- Backs a piston's rack, so that the gear teeth can't push it into the cylinder wall.
- Datum: the floor of a pocket in the rack's back, flat, 90 mm from the cylinder's axis.
- Pocket: 75.7 along the cylinder by 84.7 across, corners of 5.85 radius. In its floor are two holes, 10 across and 7 deep, 45 apart along the cylinder. Two flutes, about 16.5 wide and 48 apart, also run through it lengthwise.
- Cylinder: 220 bore, honed and greased, aluminium.
- Load: 9.2 kN outward at the start of the spring stroke.
- Slides 80.4 mm each way. On assembly it enters over a ramp.
- It must stay in the pocket until the cylinder shuts it in.
- −20 to 80 °C; 1,000 a year.

The load is modest for its area: 9,200 / (69 × 84) = 1.6 MPa on the sliding face between its lead-ins. Acetal carries that on a greased bore, and moulding forms the curved back and the underside in one shot.

- The back has a 109.9 radius, 0.1 inside the bore, so the block is 19.9 high at its middle.
- A solid block that thick would sink as it cools. The underside is therefore cored with 70 cells, 7 mm square, between 2 mm ribs, under a 2.8 mm sliding wall. The flutes leave some ribs unsupported, so the rest press on the pocket with about 5.6 MPa.
- Two hollow pegs, 10.1 across, press lightly into the 10 mm holes and hold the block during assembly. Their 5.5 length clears the holes' ends.
- Each end of the back falls away by 1 mm over 3, which leads it up the ramp.

The model, in CadQuery:

```python
"""Bearing block. Lies on z = 0, its pegs below; its back has the bore's curve and its underside is cored."""

import math
import cadquery as cq

EDGE = 0.5  # chamfer on the pegs' ends
MOULD_DRAFT = 1
BLOCK_L = 75
BLOCK_W = 84
BLOCK_CORNER = 5.5
BLOCK_FLOOR = 90
BLOCK_R, BLOCK_WALL, BLOCK_RIB, BLOCK_CELL, BLOCK_CELLS = 109.9, 2.8, 2, 7, (8, 9)
BLOCK_LEAD = (3, 1)  # length and rise of the lead-in at each end of its back
PEG_HOLE = 10
PEG_PRESS = 0.1
PEG_H = 5.5
PEG_BORE = 7
PEG_PITCH = 5 * (BLOCK_CELL + BLOCK_RIB)


def tan(degrees):
    return math.tan(math.radians(degrees))


def rounded_rect(length, width, radius):
    return cq.Sketch().rect(length, width).vertices().fillet(radius)


height, pitch, (lead, rise) = BLOCK_R - BLOCK_FLOOR, BLOCK_CELL + BLOCK_RIB, BLOCK_LEAD
pegs = [(side * PEG_PITCH / 2, 0) for side in (1, -1)]
columns, rows = BLOCK_CELLS
grid = [
    ((i - (columns - 1) / 2) * pitch, (j - (rows - 1) / 2) * pitch)
    for i in range(columns)
    for j in range(rows)
]

top_side = BLOCK_CELL - 2 * height * tan(MOULD_DRAFT)
cell = (
    cq.Workplane("XY")
    .placeSketch(
        rounded_rect(BLOCK_CELL, BLOCK_CELL, BLOCK_RIB / 2),
        rounded_rect(top_side, top_side, BLOCK_RIB / 2).moved(cq.Location(cq.Vector(0, 0, height))),
    )
    .loft(ruled=True)
    .val()
)

peg_bores = (
    cq.Workplane("XY", origin=(0, 0, -PEG_H))
    .pushPoints(pegs)
    .circle(PEG_BORE / 2)
    .extrude(height + PEG_H, taper=MOULD_DRAFT / 2)
)
core_limit = (
    cq.Workplane("YZ", origin=(0, 0, -BLOCK_FLOOR))
    .circle(BLOCK_R - BLOCK_WALL)
    .extrude(BLOCK_L, both=True)
)
cells = (
    cq.Workplane("XY")
    .pushPoints([point for point in grid if point not in pegs])
    .eachpoint(lambda loc: cell.moved(loc))
    .combine()
    .union(peg_bores)
    .intersect(core_limit)
)

half = [(BLOCK_L / 2 + lead, 0), (BLOCK_L / 2 + lead, BLOCK_R - 2 * rise), (BLOCK_L / 2 - lead, BLOCK_R)]
back = (
    cq.Workplane("XY", origin=(0, 0, -BLOCK_FLOOR))
    .polyline(half + [(-x, r) for x, r in reversed(half)])
    .close()
    .revolve(360, (0, 0, 0), (1, 0, 0))
)
block = (
    cq.Workplane("XY")
    .placeSketch(rounded_rect(BLOCK_L, BLOCK_W, BLOCK_CORNER))
    .extrude(BLOCK_R, taper=MOULD_DRAFT)
    .intersect(back)
)
peg_posts = (
    cq.Workplane("XY")
    .pushPoints(pegs)
    .circle((PEG_HOLE + PEG_PRESS) / 2)
    .extrude(-PEG_H)
)
block = block.union(peg_posts).faces("<Z").edges().chamfer(EDGE).cut(cells)

result = block
```
